- Anchors the rear of a two-part nose fairing to a drone's plywood firewall.
- One on each side, 400 a year.
- Datum: the firewall's front face, with z up from the chord plane.
- An M3 screw runs upright 20 mm ahead of the firewall. It comes up through a boss of the lower fairing that ends at z −14, and ends in a threaded boss of the upper fairing that begins at z 22. Tightening it must not pull the halves out of shape.
- The bosses are up to 9.4 mm across at these faces.
- Load: the fairing weighs at most 0.15 kg. At 18 g that puts 13 N on each block, up or down at the screw.
- Engine shaking, some oil.

The screw squeezes whatever lies between the two bosses, so the block fills the whole 36 mm from z −14 to 22 and takes the clamping force itself.

I saw it from a beech strip of 12 × 30 mm. The grain runs upright, along the screw, where wood is strongest in compression. That also puts side grain against the firewall, which glues far better than end grain. A strip, a saw and a drilling jig are all the tooling it needs.

The 12 mm width covers the 9.4 mm boss. The 30 mm length leaves 8 mm of wood ahead of the hole. The hole is 4 mm, so an M3 screw finds both bosses even if the block is glued slightly off.

At 13 N the glue sees 13 × 20 = 260 N mm. Over 12 × 36² / 6 = 2,592 mm³ that is 0.1 MPa.

The part in FreeCAD (millimetres):

```python
"""Cowl block."""

import FreeCAD as App
import Part
from FreeCAD import Vector

UPPER, LOWER = 1, -1
FIREWALL_Y = 662
COWL_Y = 682
COWL_BLOCK = (12, 30)
COWL_Z = {LOWER: -14, UPPER: 22}

wide, long = COWL_BLOCK
height = COWL_Z[UPPER] - COWL_Z[LOWER]

block = Part.makeBox(wide, long, height, Vector(-wide / 2, 0, COWL_Z[LOWER]))
bore = Part.makeCylinder(4 / 2, height, Vector(0, COWL_Y - FIREWALL_Y, COWL_Z[LOWER]))

result = block.cut(bore)
Part.show(result)
```
